Four of these carry the bridge of a gantry above a bolted joint. Heights are from the joint's parting plane.

Below, the leg stands on a joint plate 25 thick, 330 across the lane by 280 along it. Its M24 bolts sit 125 and 105 from the leg's centre in those directions, with heads 36 across flats. Above, at 1,700, lies the girder's lower flange, 160 wide along the lane. It stops 100 outward of the leg's centre, where the girder's end plate, 25 thick, equally wide and level with its underside, takes over.

A knee brace 100 wide meets the side facing the span, at 922. Ties up to 120 wide meet the side facing the neighbouring leg.

Load: 35 kN down, and 5 kNm of bending across the lane at the brace. Indoors; 16 a year.

Bending acts across the lane, so the section should be deep that way and only as wide along the lane as the girder allows. A rectangular S355 tube, 250 × 150 × 10, does this, sawn square at both ends.

The 150 side leaves 5 each side under the 160 flange for a weld. It also keeps the wall 30 from the bolt centres, which clears the bolt heads. The leg's outer side is flush with the girder's end plate, which leaves no ledge there, so that upper edge is ground to a bevel of 5 for its weld. The brace has a 150 face for its 100 width, and the ties a 250 face.

The length is 1,700 − 25 = 1,675.

Stress is low: 5 kNm on about 500 cm³ is 10 MPa, and 35 kN of compression adds about 5. The size is set by stiffness and by the joints.

CAD program (build123d, mm):

```python
"""Upper leg, drawn lying along x. Its lower end is x = 0, 25 above the parting plane; y runs across the lane, z along it."""

import math
from collections import defaultdict
from build123d import *

ON_BASE = (Align.CENTER, Align.CENTER, Align.MIN)
PITCH = {5: 0.8, 6: 1, 8: 1.25, 10: 1.5, 12: 1.75, 14: 2, 16: 2, 20: 2.5, 24: 3}
LEG = (250, 150, 10)
SPLICE_Z = 1700
SPLICE_T = 25
BRIDGE_TOP = 3800
GIRDER_H = 400
GIRDER_Z = BRIDGE_TOP - GIRDER_H
UPPER_LEG_L = GIRDER_Z - SPLICE_Z - SPLICE_T


def drill(holes):
    """Cuts the holes in the part that is being built. A blind thread ends in its tap drill and the drill's point."""
    alike = defaultdict(list)
    for hole in holes:
        alike[hole._replace(at=None, along=None)].append(Plane(hole.at, z_dir=hole.along))
    for hole, places in alike.items():
        with Locations(*places):
            Cylinder(hole.d / 2, hole.depth, align=ON_BASE, mode=Mode.SUBTRACT)
            if hole.sink:
                Cone(hole.sink / 2, 0, hole.sink / 2, align=ON_BASE, mode=Mode.SUBTRACT)
            if hole.blind:
                core, depth = tap_drill(hole) / 2, hole.depth + 3 * PITCH[hole.d]
                Cylinder(core, depth, align=ON_BASE, mode=Mode.SUBTRACT)
                with Locations((0, 0, depth)):
                    Cone(core, 0, core / math.tan(math.radians(59)), align=ON_BASE, mode=Mode.SUBTRACT)


def tap_drill(hole):
    return round(hole.d - (hole.pitch or PITCH[hole.d]), 1)


section = LEG
length = UPPER_LEG_L
start = (0, 0)
end = (0, 0)
holes = ()
solid = False

with BuildPart() as part:
    with BuildSketch(Plane.YZ.offset(-2 * section[0])):
        if solid:
            Rectangle(*section)
        elif len(section) == 2:
            Circle(section[0] / 2)
            Circle(section[0] / 2 - section[1], mode=Mode.SUBTRACT)
        else:
            w, h, wall = section
            RectangleRounded(w, h, 2 * wall)
            RectangleRounded(w - 2 * wall, h - 2 * wall, wall, mode=Mode.SUBTRACT)
    extrude(amount=length + 4 * section[0])
    for x, angles, keep in ((0, start, Keep.TOP), (length, end, Keep.BOTTOM)):
        split(bisect_by=Plane((x, 0, 0), z_dir=(1, *(-math.tan(math.radians(a)) for a in angles))), keep=keep)
    drill(holes)

result = part.part
```
